Please design the pin that anchors a gas spring to the side of a robot's yoke. The spring pulls with 1,500 N, at right angles to the pin, and swings as the arm moves; the rod end's own ball takes that motion.

From the cheek's far face outward, the pin passes through a reamed 16 mm hole in 25 mm of steel, a 3 mm washer, and the ball, which has a 16 mm bore and is 21 mm wide. The whole stack must end up clamped without play. Both ends are reachable with a key, and each is closed by a cap disc with an 8.5 mm hole. Indoor use with some dust. We need 300 a year, two per robot.

Cheek, washer and ball add up to 49 mm. I make the pin 47.4 mm long, 0.8 mm short at each end, so that the caps press on the stack and not on the pin. The thinnest stack sets this: the cheek is rolled plate and may be 0.7 mm thin, the washer 0.3 mm and the ball 0.12 mm, which leaves 47.9 mm, still 0.5 mm more than the pin. A pin only 0.3 mm short at each end would be 48.4 mm long and give the ball 0.5 mm of play.

It is a plain turned cylinder of 15.97 mm, which slides into both 16 mm bores. An M8 thread, 16 mm deep, in each end takes the cap's screw. With no head or shoulder, it can go in from either side.

The spring pulls 13.5 mm from the cheek's face: 3 mm of washer and half the ball. That bends the pin with 1,500 × 13.5/400 = 51 MPa, where the section is still solid between the two tapped holes. The 42CrMo4 bar comes quenched and tempered, so it carries this easily with no later heat treatment. The pin is blackened.

The part in CadQuery (millimetres):

```python
"""Strut pin, along z. The cheek's face under the washer is z = 0; the cheek lies below it, washer and ball above."""

import math
import cadquery as cq

CHEEK_T = 25
PITCH = 1.25
THREAD, DRILL_D = 8, 6.8  # Threads are drawn at the major diameter.
DEEP = 16
DRILL_DEEP = DEEP + 3 * PITCH
BALL_W = 21
START, END = 0.8 - CHEEK_T, 3 + BALL_W - 0.8  # cheek, washer and ball may together be 1.1 thin, and the caps must still clamp them
EDGE = 0.5

tip = DRILL_DEEP + DRILL_D / 2 * math.tan(math.radians(20))
end_hole = (
    cq.Workplane("XZ")
    .polyline([
        (0, 0),
        (THREAD / 2, 0),
        (THREAD / 2, -DEEP),
        (DRILL_D / 2, -DEEP),
        (DRILL_D / 2, -DRILL_DEEP),
        (0, -tip),
    ])
    .close()
    .revolve(360, (0, 0), (0, 1))
)

result = (
    cq.Workplane("XY", origin=(0, 0, START))
    .circle(15.97 / 2)
    .extrude(END - START)
    .faces("<Z or >Z")
    .edges()
    .chamfer(EDGE)
    .cut(end_hole.translate((0, 0, END)))
    .cut(end_hole.rotate((0, 0, 0), (1, 0, 0), 180).translate((0, 0, START)))
)
```
